Two of these are needed a year, one for each talking robotic face. The part is the upper lip: its corners stay put while a lever moves its middle in time with speech.

Datum: midway between the corner pegs, x across, z up, in mm.

- Pegs at x -21.5 and 21.5, z 0. Each has a spigot 1.7 in diameter and 2 long on a 3 mm shoulder.
- The lever's neck is at x 0.85 and rests at z -2.5. It is 1.3 wide, 1.2 high and 2 long, and ends in a head 2.8 high and 1.3 wide.
- The lever lifts the middle by 2.8 and lowers it by 4.0. It can push with 2.6 N continuously.
- The lower lip lies directly behind the plane of the peg shoulders, but the head of its lever stands 1.4 in front of that plane. This head is 2.8 high, rests at x -0.85, z -12.5 and rises by up to 5.0. The front is otherwise free.
- The middle must come off the lever by hand, without tools, whenever the face is removed.
- Indoors, ten hours of talk a day.

The lip must stretch all day, so it is a strip of chloroprene rubber, which stands up to air and ozone better than natural rubber. It is cut by water jet from 2 mm sheet, as thick as the spigots and the lever's neck are long. It must not be laser cut: this rubber contains chlorine, and the beam would set free hydrogen chloride, which is toxic and corrodes the machine.

The strip is 3.4 mm wide and follows an arc through both pegs and the lever's rest position, so it lies unstrained when the mouth is at rest. With the middle 4.0 mm lower, each half grows from 21.7 to 22.5 mm, about 4 %. At the top it is only 0.2 mm slack. At a modulus of some 3 MPa the pull along the strip is under 1 N, well within the lever's push.

The head of the lower lip's lever can run into this strip. With the middle 4.0 mm lower, the strip's lower edge is at z -8.2, but the top of that head can rise from z -11.1 to -6.1, an overlap of some 2 mm. At rest they are 6.9 mm apart, so before the mouth is run the controller must be set to keep the strip's drop and that head's rise to 6 mm together.

The corners have 1.75 mm holes and are glued to the spigots. The middle has a 1.5 mm square hole at x 0.85, which buttons over the lever's head. Its edge stretches from 6 to about 8.2 mm to pass the head, then springs back behind it. That holds in use and still pulls off by hand.

The part in CadQuery (millimetres):

```python
"""Upper lip. The datum between the pegs lies at (0, -107, -15), in the plane of their shoulders; the front faces -y."""

import math

import cadquery as cq

LIP_T = 2
LIP_W = 3.4
LIP_CORNER = 21.5
LIP_EYE = 1.5
BLADE_X = (0.2, 1.5)
LIPS = {"upper": (-107, -15, -17.5), "lower": (-105, -19.5, -27.5)}  # back face, height of the corners and of the middle
s = 1
lip = "upper"

back, corner, middle = LIPS[lip]
eyes = [(-LIP_CORNER, corner), (LIP_CORNER, corner)]

# half the width, resolved along the slope of the lip at its corners
r = LIP_W / 2
slope = 2 * math.atan2(corner - middle, LIP_CORNER)
dx, dz = r * math.sin(slope), r * math.cos(slope)

strip = (
    cq.Workplane("XZ", origin=(0, back, 0))
    .moveTo(-LIP_CORNER - dx, corner - dz)
    .threePointArc((0, middle - r), (LIP_CORNER + dx, corner - dz))
    .threePointArc((LIP_CORNER + dz, corner + dx), (LIP_CORNER - dx, corner + dz))
    .threePointArc((0, middle + r), (-LIP_CORNER + dx, corner + dz))
    .threePointArc((-LIP_CORNER - dz, corner + dx), (-LIP_CORNER - dx, corner - dz))
    .close()
    .pushPoints(eyes)
    .circle(0.875)
    .moveTo(s * sum(BLADE_X) / 2, middle)
    .rect(LIP_EYE, LIP_EYE)
    .extrude(LIP_T)
)

result = strip
```
